Under the arm of a display microscope hangs a housing that looks like a condenser. It is empty and carries only itself.

Coordinates are from the optical axis, with y running backward and heights from the plinth's underside. The arm's underside rises from 498 mm at y −54 towards a corner at y 113, height 504, from which the leg's front face runs down towards y 175, height 295. A 48 mm radius fills this corner, so the underside begins to curve down into the leg at y 76, height 503. The arm is about 90 mm wide there. It has two M4 threads from below, at x 0, y 0 and y 60, ending at height 512.

Hands load slides underneath, so stay above 420. The surface is wiped with ethanol. 200 a year.

An empty cover needs a clean outside and a good fit to the arm. Polyurethane cast in a soft mould gives both at this volume, and it is painted afterwards.

The housing is 66 mm wide, with a round front of 33 mm radius centred at y −15. Its floor is at 435 mm, 15 mm above the hand limit. Walls are 4 mm. The top is open and cut to the arm's own surface, so the arm closes it and the curve into the leg is followed.

Two 15 mm bosses stand inside. M4 × 20 screws go up through 8.5 mm holes in the floor and seat at 490 mm, under 10 and 12 mm of boss. They reach about 10 and 8 mm into the arm. A 20 mm radius at the lower rear softens the heel.

The model, in build123d:

```python
"""Condenser housing."""

from build123d import *

CLEAR = {2: 2.4, 2.5: 2.9, 3: 3.4, 4: 4.5, 5: 5.5, 6: 6.6}
CUT, FLIP = Mode.SUBTRACT, Rot(180, 0, 0)
DECK = 93
COVER_WALL = 4
STOCK = 3
NOSE = -54
PILLAR_SIDE = [(173, DECK - STOCK - 1), (216, DECK - STOCK - 1), (212, 290, 200), (133, 526, 62), (NOSE, 529, 6), (NOSE, 498, 6), (113, 504, 48), (175, 295, 160)]
PILLAR_HALF, PILLAR_LEAN, PILLAR_DRAFT = 86, 5.7, 1.2  # the pillar is the arm and its leg, in one piece
SHELF_SIDE = [(118, 263), (140, 263), (176, 238), (190, 238), (190, 217), (168, 217), (118, 242, 4)]
LAMP_Y, LAMP_R, LAMP_Z, LAMP_BACK, LAMP_HEEL = -15, 33, 435, 135, 20
LAMP_SCREWS = [Pos(0, y, 490) * FLIP for y in (0, 60)]


def block(xs, ys, zs, r=0, at=Pos(), mode=Mode.ADD):
    """A box with rounded upright edges; a side is a range, or a width about 0."""
    (x0, x1), (y0, y1) = (sorted(v) if isinstance(v, tuple) else (-v / 2, v / 2) for v in (xs, ys))
    with BuildSketch(Plane(at * Pos((x0 + x1) / 2, (y0 + y1) / 2, zs[0]))) as plan:
        RectangleRounded(x1 - x0, y1 - y0, r) if r else Rectangle(x1 - x0, y1 - y0)
    extrude(plan.sketch, zs[1] - zs[0], mode=mode)


def rounds(places, d, z0, z1, mode=Mode.ADD):
    with Locations(*[place * Pos(0, 0, (z0 + z1) / 2) for place in places]):
        Cylinder(d / 2, abs(z1 - z0), mode=mode)


def holes(places, d, z0, z1):
    rounds(places, d, z0, z1, CUT)


def counterbored(screws, d, grip, head, depth):
    holes(screws, CLEAR[d], 0, -grip)
    holes(screws, head, 0, depth)


def outline(points, plane=Plane.XY):
    """A polygon through (u, v) or (u, v, corner radius)."""
    with BuildSketch(plane) as shape:
        Polygon(*[p[:2] for p in points], align=None)
        for u, v, r in (p for p in points if len(p) == 3):
            fillet(shape.vertices().sort_by_distance((u, v, 0))[0], r)
    return shape.sketch


def leaning(half, z, angle):
    """The side face that stands at x = half at height z and leans inward."""
    return Plane(Pos(half, 0, z) * Rot(0, 90 - angle, 0))


def pillar_form():
    with BuildPart() as form:
        extrude(outline(PILLAR_SIDE, Plane.YZ), PILLAR_HALF + 2, dir=(1, 0, 0), taper=PILLAR_DRAFT)
        split(bisect_by=leaning(PILLAR_HALF, DECK, PILLAR_LEAN), keep=Keep.BOTTOM)
        fillet(form.faces().sort_by(Axis.X)[-1].edges().sort_by(Axis.Z)[1:], 4)
        extrude(outline(SHELF_SIDE[::-1], Plane.YZ), 48, dir=(1, 0, 0), taper=PILLAR_DRAFT)
        mirror(about=Plane.YZ)
    return form.part


pillar = pillar_form()
with BuildPart() as part:
    for wall, mode in ((0, Mode.ADD), (COVER_WALL, CUT)):
        with BuildPart(mode=mode) as form:
            rounds([Pos(0, LAMP_Y)], 2 * (LAMP_R - wall), LAMP_Z + wall, 510)
            block(2 * (LAMP_R - wall), (LAMP_Y, LAMP_BACK - wall), (LAMP_Z + wall, 510))
            fillet(form.edges().group_by(Axis.Z)[0].sort_by(Axis.Y)[-1], LAMP_HEEL - wall)
            fillet(form.edges().group_by(Axis.Z)[0].filter_by_position(Axis.Y, -100, 100), 8 - wall)
            split(bisect_by=Plane((0, 125, 480), z_dir=(0, 1, 1)), keep=Keep.BOTTOM)
    rounds(LAMP_SCREWS, 15, LAMP_SCREWS[0].position.Z - LAMP_Z - 1, -16)
    counterbored(LAMP_SCREWS, 4, 16, 8.5, 60)
    add(pillar, mode=CUT)

result = part.part
```
